- Job: bite into the near side of a log while a swinging hook holds the far side, so that a lever can roll the log.
- Sits on top of a conical steel socket, 36 mm across at its front end (the datum), with its surface rising 2 degrees towards the rear. Attached for good.
- Logs of 200 to 381 mm lie on the socket behind it and must meet its tip, not its flank.
- With no log, the hook's point rests 6 mm behind the datum and 91 mm above the socket's axis. The two points must stay 30 mm apart.
- Load with the tip about 10 mm deep in the wood: 2.5 kN rearwards along the socket and 1.8 kN down onto it.
- Soil, bark and rain. 4,000 a year.

A flat triangle does this job: 30 mm high, 28 mm long at the base, laser-cut from 4 mm S355, tumbled, welded on and powder-coated with the head. Its straight base lies along the top of the cone.

The front edge stands square to the socket and the rear edge slopes down at 47 degrees. With this slope a log touches the tip first if it is thicker than about 190 mm. The same triangle scaled up to 35 mm high would move that limit to 220 mm, and the smallest logs would meet the flank.

The tip ends 48 mm above the socket's axis, 43 mm from the resting hook point.

Buried 10 mm deep, the tip is loaded about 5 mm above the wood's surface. The section there is 9.3 x 4 mm, and 2.5 kN x 5 mm bends it to about 215 MPa, which S355 holds.

The part in CadQuery (millimetres):

```python
"""Toe spike.

The origin is the front end of its base, on top of the socket and 4 mm behind the socket's front end.
X runs rearwards along the socket's surface, Y square away from it.
"""

import cadquery as cq

TOE_L = 28
TOE_H = 30
TOE_T = 4

result = (
    cq.Workplane("XY")
    .polyline([(0, 0), (TOE_L, 0), (0, TOE_H)])
    .close()
    .extrude(TOE_T / 2, both=True)
)
```
